On top of a 220 V servo motor, a fixed socket holds the pins that a cable plug meets; 200,000 a year. Heights start at its seat, plan positions at the middle of the plug's room, 21.5 × 24 mm, which two ribs narrow in front of y = −1.5. Three phase pins stand at x = −7.55, −3.15 and 1.25, y = 8.8, and earth at (−7.55, 1.7): 1.6 mm pins on 2.4 mm barrels. Two 24 V pins for the motor's brake, 0.8 on 1.25 mm, stand at x = 7.95, y = 7.2 and 9.2. They are crimped first and pushed in from below; each has a shoulder at 3.6 mm and lances that catch at 4.5. Earth reaches 10.8 mm, the rest 10. The earth lead leaves toward −y, 1.4 mm up, from the earth pin's flag, a crimp barrel 2.2 mm thick that reaches 4 mm from the pin's axis. The plug's noses, 3.2 mm square and 2.4 × 4.4 mm, come down to 6.9 mm; the earth nose has its corner toward −x and −y cut by 1.1 mm. M2 screws stand at (−2.6, 2.3) and (7, 2.3).

Fingers must not reach the pins, and the plug should be guided before it touches them. A shroud 11 mm high does the second, but the first only in part: it covers the live pins by 1 mm and the earth pin by 0.2 mm, and guides the plug for about 7 mm before contact. A rigid test finger, 12 mm across, dips 0.3 to 0.5 mm into a 3.6 mm chamber: it stays off the live pins, but can touch the earth pin, which carries no voltage. To keep fingers off that pin too, the shroud must rise to 11.5 mm, which covers it by 0.7 mm; the underside of the plug's contact insert, only 0.2 mm above the shroud, must then rise by 0.5 mm as well. The socket is moulded in PBT-GF30 V0, and drafted 0.6° so that it draws straight.

Each phase and earth has a chamber 3.6 mm square, with 0.8 mm walls between the phases. The 24 V pair has one of its own, with an open gap between it and the nearest phase, which lengthens the way that a leak would take.

Across the chambers runs a web from 3.6 to 4.5 mm. A pin's shoulder stops under it and its lances spring out above, so no clip is needed.

The screws stand in a well on a 1.5 mm floor. A window in the front wall lets the earth lead out; its sides lean 5°, so the mould can shut on them. One chamber corner is cut to key the plug.

CAD program (CadQuery, mm):

```python
"""Power socket. A shroud round the pins, with a chamber for each phase and for earth; an empty way parts the brake's pins from them"""

from math import radians, tan
import cadquery as cq

PLASTIC_DRAFT = 0.6
SHUT_OFF = 5  # the lean of faces on which the halves of a mould shut
SHROUD_H, SHROUD_LEAD, SOCKET_WALL, SOCKET_FLOOR, SOCKET_PLAY, PARTITION, KEY_CORNER = 11, 0.6, 1.2, 1.5, 0.2, 0.8, 1.2
WEB_AT = 3.6
WEB_END = 4.5
CONTACT_PLAY = 0.1
FLAG_L = 4
FLAG_AT = 1.4
PHASE_PIN, EARTH_PIN, SIGNAL_PIN = (1.6, 2.4), (1.6, 2.4), (0.8, 1.25)  # pin, crimp barrel
POWER_ROOM = (21.5, 24)
WAY = (3.6, 3.6)
BRAKE_WAY = (2.8, 4.8)
EARTH_APART = 7.1
BRAKE_PITCH = 2
INSIDE_X, INSIDE_Y = (size / 2 - SOCKET_PLAY - SOCKET_WALL for size in POWER_ROOM)
PHASES_AT = [(WAY[0] / 2 - INSIDE_X + k * (WAY[0] + PARTITION), INSIDE_Y - WAY[1] / 2) for k in range(3)]
EARTH_AT = (PHASES_AT[0][0], PHASES_AT[0][1] - EARTH_APART)
BRAKE_WAY_AT = (INSIDE_X - BRAKE_WAY[0] / 2, INSIDE_Y - BRAKE_WAY[1] / 2)
BRAKE_PINS_AT = [(BRAKE_WAY_AT[0], BRAKE_WAY_AT[1] + side * BRAKE_PITCH / 2) for side in (-1, 1)]
PLUG_HOLE = 2.3
SHROUD = (POWER_ROOM[0] - 2 * SOCKET_PLAY, EARTH_APART + WAY[1] + 2 * SOCKET_WALL)
SHROUD_FRONT = POWER_ROOM[1] / 2 - SOCKET_PLAY - SHROUD[1]
SOCKET_SCREWS = [(-2.6, 2.3), (7, 2.3)]
CONTACTS = [(EARTH_AT, EARTH_PIN), *((at, PHASE_PIN) for at in PHASES_AT), *((at, SIGNAL_PIN) for at in BRAKE_PINS_AT)]


def slope(height, angle):
    return height * tan(radians(angle))


def pocket(sketch, at, end):
    """A sketch drawn from the top of the shroud down to a height; it narrows by the draft angle on its way."""
    return (
        cq.Workplane("XY", origin=(at[0], at[1], SHROUD_H))
        .placeSketch(sketch)
        .extrude(end - SHROUD_H, taper=PLASTIC_DRAFT)
    )


# The socket's plan fills the shell's room behind the two ribs
outline = cq.Sketch().rect(*SHROUD).vertices().fillet(1)
socket = (
    cq.Workplane("XY", origin=(0, SHROUD_FRONT + SHROUD[1] / 2, 0))
    .placeSketch(outline)
    .extrude(SHROUD_H, taper=PLASTIC_DRAFT)
    .faces(">Z")
    .edges()
    .chamfer(SHROUD_LEAD)
)

# The chambers round the pins; a cut corner keys them
keyed = cq.Sketch().rect(*WAY).vertices("<X and <Y").chamfer(KEY_CORNER)
socket = socket.cut(pocket(keyed, EARTH_AT, WEB_END))
for at in PHASES_AT:
    socket = socket.cut(pocket(cq.Sketch().rect(*WAY), at, WEB_END))
socket = socket.cut(pocket(cq.Sketch().rect(*BRAKE_WAY), BRAKE_WAY_AT, WEB_END))

# The screws stand in a well beside the chambers
earth_right = EARTH_AT[0] + WAY[0] / 2 + PARTITION
earth_back = EARTH_AT[1] + WAY[1] / 2 + PARTITION
phases_right = PHASES_AT[-1][0] + WAY[0] / 2 + PARTITION
phases_front = PHASES_AT[0][1] - WAY[1] / 2 - PARTITION
brake_left = BRAKE_WAY_AT[0] - BRAKE_WAY[0] / 2 - PARTITION
brake_front = BRAKE_WAY_AT[1] - BRAKE_WAY[1] / 2 - PARTITION
gap_middle = (phases_right + brake_left) / 2
inside_front = SHROUD_FRONT + SOCKET_WALL

# front of the well, the arm between earth and phases, the arm between phases and brake
for x0, x1, y0, y1, corner in [
    (earth_right, INSIDE_X, inside_front, brake_front, 0.3),
    (-INSIDE_X, gap_middle, earth_back, phases_front, 0),
    (phases_right, brake_left, EARTH_AT[1], INSIDE_Y, 0),
]:
    part = cq.Sketch().rect(x1 - x0, y1 - y0)
    if corner:
        part = part.vertices(">X and <Y").fillet(corner)
    socket = socket.cut(pocket(part, ((x0 + x1) / 2, (y0 + y1) / 2), SOCKET_FLOOR))

socket = socket.cut(cq.Workplane("XY").pushPoints(SOCKET_SCREWS).circle(PLUG_HOLE / 2).extrude(SHROUD_H))

for at, (pin, barrel) in CONTACTS:
    socket = socket.cut(cq.Workplane("XY").center(*at).circle((barrel + CONTACT_PLAY) / 2).extrude(WEB_AT))
    socket = socket.cut(cq.Workplane("XY").center(*at).circle((pin + CONTACT_PLAY) / 2).extrude(SHROUD_H))

# The way out for the earth pin's flag, across Y at the pin's axis; its sides lean, and lead the flag in from below
width, height = EARTH_PIN[1] + CONTACT_PLAY, 2 * FLAG_AT
foot = width / 2 + slope(height, SHUT_OFF)
window = (
    cq.Workplane("XZ", origin=(EARTH_AT[0], EARTH_AT[1], 0))
    .polyline([(-foot, 0), (foot, 0), (width / 2, height), (-width / 2, height)])
    .close()
    .extrude(FLAG_L)
)
socket = socket.cut(window)

result = socket
```
